Four M12 panel connectors have to be held in front of a window, 96 × 21 mm with round ends, in the side of an actuator's aluminium frame, 1,500 times a year. Measured from the window's centre, they stand at 12.5 and 37.5 mm to either side; each has a 12 mm thread 15 mm long with a flat 5.4 mm from its middle, a 15 mm hexagon behind and a 3 mm nut in front, and needs at least 9 mm of thread left for the cable's plug. The frame offers M4 nuts that slide in two slots, 5.75 mm above and below the centre, beyond the window's ends; people tug the cables with 50 N, and the site is dry and indoors.

A flat plate does the job, so it is laser cut from stainless steel 304 and tumbled, with no bends and no coating. It measures 122 × 24 mm and closes the window all round.

The thickness lies between two limits. With 2.5 mm of plate and a 3 mm nut, 9.5 mm of thread is left for the plug. A 50 N tug on an inner connector bends the plate between screws 108 mm apart with 1,280 N mm; across the hole with its flat 12.4 mm of width is left, so the stress is 1,280 / (12.4 × 2.5² / 6) = 99 MPa, about half of the steel's yield.

Each hole is 12.2 mm with a flat 5.5 mm from the middle, which keeps the connector from turning when a plug is screwed on. The four 4.5 mm screw holes sit 54 mm from the centre, 6 mm beyond the window.

The model, in CadQuery:

```python
"""Connector bracket. Z = 0 lies on the frame's side, the origin is the window's centre and Y points down, so the flats are at the bottom; it is screwed to nuts in the two slots."""

import cadquery as cq

CLEAR = {2: 2.4, 2.5: 2.9, 3: 3.4, 4: 4.5, 5: 5.5}
UPPER_SLOT_Z = 32
MIDDLE_SLOT_Z = 20.5
ENCODER_X = 35
INLETS = {"encoder": (8, 45), "sensor": (12, 45), "brake": (2, 0), "power": (4, 90)}  # poles, and the angle of the key
INLET_FIRST_X, INLET_PITCH, INLET_Z = ENCODER_X, 25, (UPPER_SLOT_Z + MIDDLE_SLOT_Z) / 2
INLET_XS = {name: INLET_FIRST_X + k * INLET_PITCH for k, name in enumerate(INLETS)}
INLET_D = 12
INLET_FLAT = 0.6
INLET_PLAY = 0.2
WINDOW_SPAN = INLET_PITCH * (len(INLETS) - 1)
BRACKET_X, BRACKET_L, BRACKET_H, BRACKET_T, BRACKET_R = INLET_FIRST_X + WINDOW_SPAN / 2, 122, 24, 2.5, 3
BRACKET_HOLES = [(s * 54, INLET_Z - z) for s in (-1, 1) for z in (MIDDLE_SLOT_Z, UPPER_SLOT_Z)]


def inlet_windows():
    xs = [x - BRACKET_X for x in INLET_XS.values()]
    flats = (
        cq.Workplane("XY")
        .pushPoints([(x, (INLET_D + INLET_PLAY) / 2) for x in xs])
        .rect(INLET_D, 2 * INLET_FLAT)  # keeps the connector from turning
        .extrude(BRACKET_T)
    )
    return (
        cq.Workplane("XY")
        .pushPoints([(x, 0) for x in xs])
        .circle((INLET_D + INLET_PLAY) / 2)
        .extrude(BRACKET_T)
        .cut(flats)
    )


bracket = (
    cq.Workplane("XY")
    .box(BRACKET_L, BRACKET_H, BRACKET_T, centered=(True, True, False))
    .edges("|Z")
    .fillet(BRACKET_R)
    .cut(inlet_windows())
    .faces(">Z")
    .workplane(origin=(0, 0, BRACKET_T))
    .pushPoints(BRACKET_HOLES)
    .hole(CLEAR[4])
)

result = bracket
```
